This lever lifts a motorcycle stand's platform by foot. Positions are out from the column's axis toward the rider, and up from the floor.

- The nose pivot, a 20 mm steel bush, rises vertically at 32 mm out, from 81 mm up. It needs at least 100 mm of lift under 1500 N.
- Two 72 mm links stand on a fixed 13 mm bush at 145 mm out, 60 mm up. They carry the lever on another 13 mm bush.
- Past the dead point, the lever must rest on the fixed bush and stay there.
- Foot force along the path stays under 600 N; no permanent set at 1.5 times the load.
- The tread is an oval tube, 15 mm thick. At rest it stays within 270 mm out and 480 mm up; locked, at least 45 mm up.
- The platform's edge is 142 mm out, 270 to 312 mm up at rest.
- Must drain. 2,000 a year.

Lift sets the short arm. With 96 mm between the pivots, the nose reaches 60 + √(168² − 113²) = 184 mm, a rise of 103 mm. The tread sits 313 mm from the link pivot, so the foot needs about 460 N.

A straight lever would strike the floor before locking. This one has a 93 mm leg, a 47° bend at 100 mm radius and a 232 mm leg. The outside of the bend lands on the fixed bush.

At 1.5 times the load, 690 N x 313 mm bends the link pivot's section to about 220 MPa, so the 25 x 25 x 2 mm tube is S355.

Bending scatters positions, so the 20.2 mm nose saddle, the 13 mm bush hole and the 34° mitre for the tread are milled afterwards in one set-up, located on the face that meets the stop. The bush hole is 3.5 mm below the tube's centreline. A 5 mm drain in the underside, 18 mm from the nose pivot, empties the low end at rest.

The model, in FreeCAD:

```python
"""Lever. The origin is the nose pivot, and -x points toward the rider.

The short leg is drawn level; at rest it climbs 30 degrees toward the rider.
"""

from math import cos, radians, sin

import FreeCAD as App
import Part
from FreeCAD import Vector

LEVER_TUBE = (25, 25, 2, 3)
LEVER_H = LEVER_TUBE[0]
VENT_D = 5  # vents and drains
PLAY = 0.2  # in the pivots and the nose bush's saddle
BUSH_D = 13
NOSE_BUSH_D = 20
LEVER_B = (-96, -3.5)
SHORT_LEG, BEND_R, BEND, LONG_LEG = 93, 100, 47, 232
MITRE = 34
LEVER_DRAIN_X = -18  # in the underside


def step(p, length, angle):
    return p[0] + length * cos(radians(angle)), p[1] + length * sin(radians(angle))


def xyz(p, y=0):
    return Vector(p[0], y, p[1])


BEND_CENTRE = (-SHORT_LEG, BEND_R)
BEND_END = step(BEND_CENTRE, BEND_R, 270 - BEND)
LEVER_TIP = step(BEND_END, LONG_LEG, 180 - BEND)
PEDAL_FACING = 180 - BEND - MITRE


def bar(w, h, r, path):
    y, z = w / 2, h / 2
    m = r * (1 - cos(radians(45)))
    section = [
        Part.LineSegment(Vector(0, r - y, -z), Vector(0, y - r, -z)),
        Part.Arc(Vector(0, y - r, -z), Vector(0, y - m, m - z), Vector(0, y, r - z)),
        Part.LineSegment(Vector(0, y, r - z), Vector(0, y, z - r)),
        Part.Arc(Vector(0, y, z - r), Vector(0, y - m, z - m), Vector(0, y - r, z)),
        Part.LineSegment(Vector(0, y - r, z), Vector(0, r - y, z)),
        Part.Arc(Vector(0, r - y, z), Vector(0, m - y, z - m), Vector(0, -y, z - r)),
        Part.LineSegment(Vector(0, -y, z - r), Vector(0, -y, r - z)),
        Part.Arc(Vector(0, -y, r - z), Vector(0, m - y, m - z), Vector(0, r - y, -z)),
    ]
    wire = Part.Wire([curve.toShape() for curve in section])
    return path.makePipeShell([wire], True, False)


def tube(stock, path):
    w, h, wall, r = stock
    bore = bar(w - 2 * wall, h - 2 * wall, r - wall, path)
    return bar(w, h, r, path).cut(bore)


bend_start = (-SHORT_LEG, 0)
bend_middle = step(BEND_CENTRE, BEND_R, 270 - BEND / 2)
path_end = step(LEVER_TIP, LEVER_H, 180 - BEND)
path = Part.Wire(
    [
        Part.LineSegment(Vector(0, 0, 0), xyz(bend_start)).toShape(),
        Part.Arc(xyz(bend_start), xyz(bend_middle), xyz(BEND_END)).toShape(),
        Part.LineSegment(xyz(BEND_END), xyz(path_end)).toShape(),
    ]
)
lever = tube(LEVER_TUBE, path)

mitre = Part.makeBox(
    4 * LEVER_H, 4 * LEVER_H, 2 * LEVER_H, Vector(-2 * LEVER_H, -2 * LEVER_H, 0)
)
mitre.rotate(Vector(0, 0, 0), Vector(0, 1, 0), 90 - PEDAL_FACING)
mitre.translate(xyz(LEVER_TIP))
lever = lever.cut(mitre)

# the saddle at the nose pivot
lever = lever.cut(
    Part.makeCylinder(
        (NOSE_BUSH_D + PLAY) / 2, 2 * LEVER_H, xyz((0, 0), -LEVER_H), Vector(0, 1, 0)
    )
)
lever = lever.cut(
    Part.makeCylinder(
        BUSH_D / 2, 2 * LEVER_H, xyz(LEVER_B, -LEVER_H), Vector(0, 1, 0)
    )
)
lever = lever.cut(
    Part.makeCylinder(VENT_D / 2, LEVER_H, Vector(LEVER_DRAIN_X, 0, -LEVER_H))
)

result = lever.removeSplitter()
Part.show(result)
```
